Behind the 2 mm plastic back of a service robot, one plate backs the controls. Datum: midway between its two supporting studs, x to the right seen from behind, y up. The studs take M5 screws at (0, ±67.5).

Through the plate pass a 22 mm stop button at (0, 29.5), a 19 mm push switch at (17, -27.5), and at (-17, -27.5) a 19 mm cam lock with upright flats 16 mm apart, which must not turn. A microswitch lies inside, its seat 10 mm from the plastic back's inner face, on M3 fixings at (-44.7, -7.4) and (-55, -29.6). Two upright M5 cable adjusters, threaded from y = -74.5 to -99.5, stand at x = -13, 22 and 34 mm inside the plate's inner face. The cables arrive with their ends made up.

Loads: a 300 N blow on the stop button, and 50 N along each cable. 150 a year.

One laser-cut sheet with a single fold can hold everything in register. I use 3 mm aluminium, 72 x 160 mm. The blow bends it with 300 x 97 x 38 / 135 = 8.2 N m; beside the 22.5 mm button hole 49.5 mm of width is left, so the stress is about 110 MPa, within yield.

The lock's hole is a double D, 16.2 mm across its flats, so the sheet itself stops the lock from turning. An ear at the left carries the microswitch on pressed-in standoffs, in 4.2 mm holes.

For the cables, a tongue 22 mm wide folds inward below the lower edge as a shelf. Two 50 N forces, 23.5 and 35.5 mm from the sheet's middle, give 3.0 N m at the fold, about 90 MPa. Its 5.5 mm slots are open to one side, because a made-up cable can't be threaded through a closed hole.

CAD program (CadQuery, mm):

```python
"""Switch plate. Behind the torso's back, it takes a blow on the stop button to the studs. Its ear carries the release switch, its shelf the brake cables' adjusters."""

import cadquery as cq


def pair(x, y):
    return [(x, y), (-x, y)]


def moved(places, *centres):
    """A pattern of holes, repeated at each centre."""
    return [(cx + x, cy + y) for cx, cy in centres for x, y in places]


BACK_STUDS = (1015, 1150)
STOP_Z = 1112
SWITCH_X = 17
SWITCH_Z = 1055
STOP_HOLE = 22.5
SWITCH_HOLE = 19.2
BACK_HOLES = [(STOP_HOLE, [(0, STOP_Z)]), (SWITCH_HOLE, pair(SWITCH_X, SWITCH_Z)), (5.5, [(0, z) for z in BACK_STUDS])]
CLEAR = {3: 3.4, 4: 4.5, 5: 5.5, 6: 6.6, 10: 10.5}  # clearance holes
CLINCH_HOLE = {3: 4.2, 4: 5.4}
STEEL_T = 3
SWITCH_PLATE = (72, 160)
KNOB_FLATS = 16
KNOB_PLAY = 0.2
CRANK_NOSE = (14, 4)
SHELF_AT, SHELF_SIZE, CABLE_DEPTHS = (4, -60), (22, 41), (22, 34)  # the shelf carries the cables' adjusters; depths from the switch plate
V3_BODY, V3_HOLES, V3_ROLLER, V3_ROLLER_D = (15.9, 27.8, 10.3), [(5.15, 11.1), (-5.15, -11.1)], (12.45, -9), 4.8  # V3 microswitch; its roller is pressed 0.7 past the click
SWITCH_EAR = (46, 38)

SWITCH_PLATE_Z = sum(BACK_STUDS) / 2
KNOB_AT = (-SWITCH_X, SWITCH_Z - SWITCH_PLATE_Z)
V3_AT = (-sum(CRANK_NOSE) - V3_ROLLER_D / 2 - V3_ROLLER[0], -V3_ROLLER[1])

(x, y), ear = moved([SHELF_AT], KNOB_AT)[0], moved([V3_AT], KNOB_AT)
lock_hole = (
    cq.Workplane("XY")
    .circle(SWITCH_HOLE / 2)
    .extrude(STEEL_T)
    .intersect(cq.Workplane("XY").rect(KNOB_FLATS + KNOB_PLAY, SWITCH_HOLE + 1).extrude(STEEL_T))
    .translate((*KNOB_AT, 0))
)
switch_ear = (
    cq.Workplane("XY")
    .pushPoints(moved([(SWITCH_EAR[0] / 2 - V3_BODY[0] + 3, 0)], *ear))
    .rect(*SWITCH_EAR)
    .extrude(STEEL_T)
    .edges("|Z")
    .fillet(4)
)
sheet = (
    cq.Workplane("XY")
    .rect(*SWITCH_PLATE)
    .extrude(STEEL_T)
    .edges("|Z")
    .fillet(10)
    .union(switch_ear)
    .cut(lock_hole)
)

holes = [(d, [place for place in moved(places, (0, -SWITCH_PLATE_Z)) if place != KNOB_AT]) for d, places in BACK_HOLES]
for d, places in [*holes, (CLINCH_HOLE[3], moved(V3_HOLES, *ear))]:
    sheet = sheet.cut(cq.Workplane("XY").pushPoints(places).circle(d / 2).extrude(STEEL_T))

# bent down from the plate's lower edge, with an inner radius of one thickness
inside, outside = y + STEEL_T / 2, y - STEEL_T / 2
shelf = (
    cq.Workplane("YZ", origin=(x, 0, 0))
    .moveTo(-SWITCH_PLATE[1] / 2, 0)
    .lineTo(inside + STEEL_T, 0)
    .tangentArcPoint((-STEEL_T, -STEEL_T))
    .lineTo(inside, -SHELF_SIZE[1])
    .lineTo(outside, -SHELF_SIZE[1])
    .lineTo(outside, -STEEL_T)
    .tangentArcPoint((2 * STEEL_T, 2 * STEEL_T))
    .lineTo(-SWITCH_PLATE[1] / 2, STEEL_T)
    .close()
    .extrude(SHELF_SIZE[0] / 2, both=True)
)
slots = (  # open to the side, so that the made-up cables slide in
    cq.Workplane("XZ", origin=(0, y, 0))
    .pushPoints([(x - SHELF_SIZE[0] / 2, -depth) for depth in CABLE_DEPTHS])
    .slot2D(SHELF_SIZE[0] + CLEAR[5], CLEAR[5])
    .extrude(STEEL_T, both=True)
)

result = sheet.union(shelf).cut(slots)
```
